Between the two stacks of a drone's fuel cell, in an 80 mm gap along x, a housing holds the power converter and carries the payload. It hangs from two bars, 14 × 5 mm, at y = ±86, by M4 screws at x = ±8. Depths count from the bars' underside: the 60 × 100 × 46 mm converter stands at 78 mm, with M4 threads at (±24, ±40) and fins underneath; its 60 × 15 mm fan, holes 50 mm apart, sits 0.5 mm lower and moves 8 L/s. Payload screws, M4, enter at (±30, ±50), 105 mm down. Gas manifolds fix inside the end walls at x = 20 (+y) and −20 (−y), 28 mm down, by M3 screws 21 mm apart and 3 mm higher; a gas fitting, up to 10.6 mm thick, passes the wall to the middle of each; an M6 socket sits at x = −20 (−y), 71 mm down. A lid, its underside level with the bars' top, takes M4 at (31, −64) and (−31, 64). Hoses cross to both stacks. Further M4 screws, at x = ±20, come 2.5 mm through the bars. A leak sensor, 18 mm wide, 14 mm high and 10 mm deep, is glued inside the +y end wall at x = −26, its middle 19 mm down. Payload load: 84 N, without sway. Two a year.

Box, fan well, posts and air slots in one piece call for printing, and two a year rule out a mould. I use PA12 powder, with 2.5 mm walls and a 3 mm floor.

Plastic threads would not last, so screws that are loosened in service go into metal inserts. The blocks under the bars hold four of them. Bending of the thin walls beside these blocks would let the payload sway, so a rib 7.5 mm high, standing 11.5 mm off the end wall, ties each block to both side walls.

Air enters through eight floor slots beyond the converter's ends, runs along the fins and leaves through the fan's well in the middle. The slots also drain water. The payload's posts are 12 mm thick and reach 24 mm below the floor. That leaves 9.5 mm under the well for the air to escape. Each post takes 84 / 4 = 21 N.

Windows of 116 × 58 mm in both side walls pass hoses and leads. A low pad on each side supports the neighbouring stack's case.

CAD program (FreeCAD, mm):

```python
"""Centre housing. Z runs up, and the bars' underside, from which the brief counts its depths, is at z = 178."""

import math
import FreeCAD as App
import Part
from FreeCAD import Vector

CLEAR = {3: 3.4, 4: 4.5, 5: 5.5, 6: 6.6}
CASE_IN = 40
CASE_WALL = 2
CASE_FLOOR = 97
LOUVRE_W = 4.4
WINDOW_W, WINDOW_Z = 116, (118, 176)
STACK_Z = 153
STACK_Y = 86
PLATE_H = 50
CORE_SCREWS = (-8, 8)
BAR_W = 14
BAR_T = 5
BAR_Z = STACK_Z + PLATE_H / 2
COOLER, COOLER_H, COOLER_HOLES, COOLER_GAP = 60, 15, 50, 0.5  # the converter's fan, which stands clear of the fins
CORE_HALF, CORE_Y, CORE_PAD = 39.7, 97, (120, 6)  # the stacks' cases lean on the pad
CORE_WALL, CORE_FLOOR, CORE_TOP = 2.5, 3, BAR_Z + BAR_T
CORE_RIB_Y, CORE_RIB_Z = 83, (167, 174.5)  # between the leak sensor and the tips of the screws at x = ±20
FLOOR_SLOTS = (61, 69, 77, 85)
HATCH_BOLTS = [(31, -64), (-31, 64)]
PAYLOAD_BOLTS, PAYLOAD_Z = [(x, y) for x in (-30, 30) for y in (-50, 50)], 73  # four M4 inserts
INSERT_D, INSERT_DEPTH = 5, 10
CONVERTER_Z = CASE_FLOOR + CORE_FLOOR
CONVERTER_SCREWS = [(x, y) for x in (-24, 24) for y in (-40, 40)]
MANIFOLD_X = 20
MANIFOLD_Z = 150
WALL_SCREWS = [(-10.5, 3), (10.5, 3)]
SOCKET_AT = (-20, 107)


def polar(r, angle):
    return r * math.cos(math.radians(angle)), r * math.sin(math.radians(angle))


def block(x, y, z):
    return Part.makeBox(abs(x[1] - x[0]), abs(y[1] - y[0]), abs(z[1] - z[0]), Vector(min(x), min(y), min(z)))


def rod(at, along, d, length):
    return Part.makeCylinder(d / 2, length, Vector(*at), Vector(*along))


UP, DOWN = (0, 0, 1), (0, 0, -1)


def rounded(box, along, r):
    """The box with its four edges parallel to the given direction rounded."""
    edges = [e for e in box.Edges if abs(e.tangentAt(e.FirstParameter).dot(Vector(*along))) > 0.99]
    return box.makeFillet(r, edges)


def slot(y, z, length, width, height):
    r = width / 2
    x = length / 2 - r
    a, b = Vector(-x, y - r, z), Vector(x, y - r, z)
    c, d = Vector(x, y + r, z), Vector(-x, y + r, z)
    wire = Part.Wire([
        Part.LineSegment(a, b).toShape(),
        Part.Arc(b, Vector(x + r, y, z), c).toShape(),
        Part.LineSegment(c, d).toShape(),
        Part.Arc(d, Vector(-x - r, y, z), a).toShape(),
    ])
    return Part.Face(wire).extrude(Vector(0, 0, height))


def finger_guard(z, outer, inner):
    """Ring slots between two crossed bars."""
    slots = []
    for r in range(outer, inner, -8):
        # The bars are 3 wide and lie at 45 degrees
        out_angle = 45 - math.degrees(math.asin(1.5 / r))
        in_angle = 45 - math.degrees(math.asin(1.5 / (r - 6)))
        a, b = Vector(*polar(r, -out_angle), z), Vector(*polar(r, out_angle), z)
        c, d = Vector(*polar(r - 6, in_angle), z), Vector(*polar(r - 6, -in_angle), z)
        wire = Part.Wire([
            Part.Arc(a, Vector(r, 0, z), b).toShape(),
            Part.LineSegment(b, c).toShape(),
            Part.Arc(c, Vector(r - 6, 0, z), d).toShape(),
            Part.LineSegment(d, a).toShape(),
        ])
        ring_slot = Part.Face(wire).extrude(Vector(0, 0, CASE_WALL))
        slots += [ring_slot.rotated(Vector(0, 0, 0), Vector(0, 0, 1), angle) for angle in (0, 90, 180, 270)]
    return slots


COOLER_BOLTS = [(x * COOLER_HOLES / 2, y * COOLER_HOLES / 2) for x in (-1, 1) for y in (-1, 1)]
CORE_BOLTS = [(x, side * STACK_Y) for side in (-1, 1) for x in CORE_SCREWS]
COOLER_Z = CONVERTER_Z - COOLER_GAP
WELL_Z = COOLER_Z - COOLER_H - CASE_WALL

core = block((-CORE_HALF, CORE_HALF), (-CORE_Y, CORE_Y), (CASE_FLOOR, CORE_TOP))
core = core.makeFillet(4, [e for e in core.Edges if abs(e.CenterOfMass.x) < 0.01 and abs(e.CenterOfMass.z - CASE_FLOOR) < 0.01])
core = core.fuse(block((-CASE_IN, CASE_IN), (-CORE_PAD[0] / 2, CORE_PAD[0] / 2), (CASE_FLOOR, CASE_FLOOR + CORE_PAD[1])))
core = core.removeSplitter()
core = core.cut(block((CORE_WALL - CORE_HALF, CORE_HALF - CORE_WALL), (CORE_WALL - CORE_Y, CORE_Y - CORE_WALL), (CONVERTER_Z, CORE_TOP)))

solids, holes = [], []
window = block((-CASE_IN, CASE_IN), (-WINDOW_W / 2, WINDOW_W / 2), WINDOW_Z)
holes.append(rounded(window, (1, 0, 0), 8))
# Air for the converter comes in, and water runs out, through the floor
for side in (-1, 1):
    for y in FLOOR_SLOTS:
        holes.append(slot(side * y, CASE_FLOOR, 56, LOUVRE_W, CORE_FLOOR))
# The well of the converter's fan, which blows out downward
for grow, z, shapes in ((CASE_WALL, WELL_Z, solids), (0, WELL_Z + CASE_WALL, holes)):
    half = (COOLER + 1) / 2 + grow
    shapes.append(rounded(block((-half, half), (-half, half), (z, CONVERTER_Z)), UP, 3 + grow))
holes += finger_guard(WELL_Z, COOLER // 2 - 2, 12)
for x, y in COOLER_BOLTS:
    holes.append(rod((x, y, WELL_Z), UP, CLEAR[4], CASE_WALL))
# The payload's posts leave room for that air
for x, y in PAYLOAD_BOLTS:
    solids.append(rod((x, y, PAYLOAD_Z), UP, 12, CASE_FLOOR - PAYLOAD_Z))
    holes.append(rod((x, y, PAYLOAD_Z), UP, INSERT_D, INSERT_DEPTH))
for side in (-1, 1):
    holes.append(block((-CASE_IN, CASE_IN), (side * (STACK_Y - BAR_W / 2 - 0.3), side * (STACK_Y + BAR_W / 2 + 0.3)), (BAR_Z, CORE_TOP)))
    solids.append(block((CORE_SCREWS[0] - 6, CORE_SCREWS[1] + 6), (side * (STACK_Y - 6), side * (CORE_Y - 1)), (BAR_Z - 14, BAR_Z)))
    # A rib ties the inserts' block to both side walls, which keep the payload from swaying
    solids.append(block((1 - CORE_HALF, CORE_HALF - 1), (side * CORE_RIB_Y, side * (CORE_Y - 1)), CORE_RIB_Z))
for x, y in CORE_BOLTS:
    holes.append(rod((x, y, BAR_Z), DOWN, INSERT_D, INSERT_DEPTH))
for x, y in HATCH_BOLTS:
    solids.append(block((x - math.copysign(6, x), math.copysign(CORE_HALF - 1, x)), (y - 6, y + 6), (CORE_TOP - 13, CORE_TOP)))
    holes.append(rod((x, y, CORE_TOP), DOWN, INSERT_D, INSERT_DEPTH))
for x, y in CONVERTER_SCREWS:
    holes.append(rod((x, y, CASE_FLOOR), UP, CLEAR[4], CORE_FLOOR))
for side in (-1, 1):
    holes.append(rod((side * MANIFOLD_X, side * CORE_Y, MANIFOLD_Z), (0, -side, 0), 13, CORE_WALL))
    for x, z in WALL_SCREWS:
        holes.append(rod((side * MANIFOLD_X + x, side * CORE_Y, MANIFOLD_Z + z), (0, -side, 0), CLEAR[3], CORE_WALL))
holes.append(rod((SOCKET_AT[0], -CORE_Y, SOCKET_AT[1]), (0, 1, 0), 6.4, CORE_WALL))

result = core.fuse(solids).removeSplitter().cut(holes).removeSplitter()
Part.show(result)
```
